An underwater grabber arm hangs beneath a small ROV, and this piece joins the arm's 33.5 mm tube to the vehicle. Take the tube's axis at mid-clamp as datum. The vehicle has two 7 mm rails, 52 mm apart. The midpoint between their axes lies 38.5 mm above the datum and 4.1 mm ahead of it, and they rise 10 degrees toward the rear. They have M3 threads on 52 x 48 mm for 8 mm screws. Between them the hull, of 65 mm radius, dips 4.5 mm below their axes. A strap closes the clamp from below with four M3 screws on 50 x 26 mm. The arm brings 118 N forward along the tube, 69 N vertically 428 mm ahead, or 69 N sideways 318 mm ahead. It works in sea water, and 1,000 are needed a year.

The rails stand at 10 degrees to the tube with a hull between them, so the shape is a saddle, a tilted frame and something light to join them. Milling that from solid wastes most of the block, so I cast it in A356 from a wax, heat-treat it to T6 and drill the holes afterwards.

The saddle is 37 mm long with a 2.25 mm wall. Four legs, 2.6 x 10 mm, carry the frame. The side load sets them: 69 N x 318 mm = 22 N m of twist, or 570 N fore and aft on each side at 38.6 mm spacing. The shorter front legs take about two thirds of it and, with the sideways push itself, see some 90 MPa in bending. That is why their 10 mm runs along the tube. A356 yields at about 90 MPa as cast, and at about twice as much in T6.

The frame is 62.4 x 60 mm, grooved for the rails and hollowed to the hull's radius. A window leaves only narrow bridges at front and rear. Grooves and a hollow that match the rails and the hull exactly leave no room for paint and casting tolerance, and the frame may then not seat. So the grooves are 7.4 mm wide, which gives each rail 0.2 mm on either side while it rests on the groove's floor, and the hollow lies 0.3 mm below the hull. The lugs are 3.5 mm thick and tapped, so the strap needs no nuts. Paint keeps the sea off.

The model, in OpenSCAD:

```openscad
// Bracket.

$fn = 96;

M3 = [3, 0.5, 2.5, 3.4];
TUBE_D = 33.5;
SADDLE_L = 37;
SADDLE_R = 19;
LUG_X = 29;
LUG_T = 3.5;
LUG_CORNER = 3;
LUG_BLEND = 0.8;
CLAMP_GAP = 0.5;
CLAMP_SCREWS = [50, 26];
LEG_X = 18;  // inner face of the legs and side of the window
LEG = [2.6, 10];  // thick and long
LEG_FOOT = 14;
BLEND = 2;
MOUNT_ANGLE = 10;
FRAME_AT = [-4.3, 39.5];  // middle of the frame's top, from the middle of the saddle
FRAME = [62.4, 60, 7.4];
RAIL_X = 26;
RAIL_GROOVE = [7.4, 0.8];  // width, and depth of its axis; the 7 mm rail rests on its floor, with room at the sides
RAIL_HOLES = 48;  // for M3 x 8 into the vehicle
HULL_R = 65;
HULL_DEPTH = 5.8;  // 0.3 below the hull, for paint and casting tolerance
BRIDGE_W = 2.6;
BRIDGE_EDGE = 1;

split = CLAMP_GAP / 2;
outer = LEG_X + LEG[0];
gap = SADDLE_L / 2 - LEG[1];
sink = 1;  // legs run this far into the frame
eps = 0.01;

module rounded(r) {
    offset(r = r) offset(delta = -r) children();
}

module frame_place() {
    translate([0, FRAME_AT[0], FRAME_AT[1]]) rotate([MOUNT_ANGLE, 0, 0]) children();
}

// Across the frame: two grooved rails.
module frame_section() {
    difference() {
        translate([-FRAME[0] / 2, -FRAME[2]]) square([FRAME[0], FRAME[2]]);
        for (x = [-RAIL_X, RAIL_X])
            hull()
                for (y = [0, 2 * FRAME[2]])
                    translate([x, y - RAIL_GROOVE[1]]) circle(d = RAIL_GROOVE[0]);
    }
}

// The vehicle's hull, flared at the front to round the front bridge's edge.
module vehicle_hull() {
    end = FRAME[1] / 2;
    translate([0, 0, HULL_R - HULL_DEPTH])
        rotate([90, 0, 0])
            rotate_extrude($fn = 240)
                polygon(concat(
                    [[0, -end - eps], [HULL_R, -end - eps]],
                    [for (a = [180:-10:90])
                        [HULL_R + BRIDGE_EDGE * (1 + cos(a)), end - BRIDGE_EDGE * (1 - sin(a))]],
                    [[HULL_R + BRIDGE_EDGE, end + eps], [0, end + eps]]
                ));
}

// Rails and bridges, with the front bridge's edge rounded.
module frame() {
    difference() {
        rotate([90, 0, 0])
            linear_extrude(FRAME[1], center = true) frame_section();
        vehicle_hull();
    }
}

// The opening between the bridges, as a column.
module frame_window() {
    translate([0, FRAME_AT[0] + HULL_DEPTH * sin(MOUNT_ANGLE), SADDLE_R + 1])
        linear_extrude(FRAME[1])
            rounded(BLEND)
                square([2 * LEG_X, (FRAME[1] - 2 * BRIDGE_W) * cos(MOUNT_ANGLE)], center = true);
}

// Height of the frame's underside.
function under_frame(y) =
    FRAME_AT[1] - FRAME[2] / cos(MOUNT_ANGLE) + (y - FRAME_AT[0]) * tan(MOUNT_ANGLE);

// Half ring and side walls, with blends between lugs and walls.
module saddle_section() {
    difference() {
        offset(r = -BLEND) offset(delta = BLEND) {
            circle(SADDLE_R);
            for (x = [LEG_X, -outer])
                translate([x, 0]) square([LEG[0], FRAME[1]]);
        }
        circle(d = TUBE_D);
        translate([-LUG_X, split - TUBE_D]) square([2 * LUG_X, TUBE_D]);
    }
    for (side = [0, 1])
        mirror([side, 0])
            difference() {
                translate([outer - LUG_BLEND, split])
                    square([2 * LUG_BLEND, LUG_T + LUG_BLEND]);
                translate([outer + LUG_BLEND, split + LUG_T + LUG_BLEND])
                    circle(LUG_BLEND);
            }
}

// Cut from each side wall; leaves four legs.
module leg_opening() {
    rounded(BLEND)
        translate([-gap, LEG_FOOT]) square([2 * gap, FRAME[1]]);
    polygon([
        [-LUG_X, under_frame(-LUG_X) + sink],
        [LUG_X, under_frame(LUG_X) + sink],
        [LUG_X, 2 * FRAME[1]],
        [-LUG_X, 2 * FRAME[1]]
    ]);
}

module lugs() {
    translate([0, 0, split])
        linear_extrude(LUG_T)
            difference() {
                rounded(LUG_CORNER) square([2 * LUG_X, SADDLE_L], center = true);
                square([2 * LEG_X, SADDLE_L + 1], center = true);
            }
}

module bracket_casting() {
    difference() {
        rotate([90, 0, 0])
            linear_extrude(SADDLE_L, center = true) saddle_section();
        for (x = [LEG_X, -outer])
            translate([x - eps, 0, 0])
                rotate([90, 0, 90])
                    linear_extrude(LEG[0] + 2 * eps) leg_opening();
    }
    lugs();
    difference() {
        frame_place() frame();
        frame_window();
    }
}

difference() {
    bracket_casting();
    for (x = [-1, 1], y = [-1, 1]) {
        translate([x * CLAMP_SCREWS[0] / 2, y * CLAMP_SCREWS[1] / 2, 0])
            cylinder(d = M3[0], h = 2 * LUG_T);
        frame_place()
            translate([x * RAIL_X, y * RAIL_HOLES / 2, -FRAME[2] - 1])
                cylinder(d = M3[3], h = FRAME[2] + 1);
    }
}
```
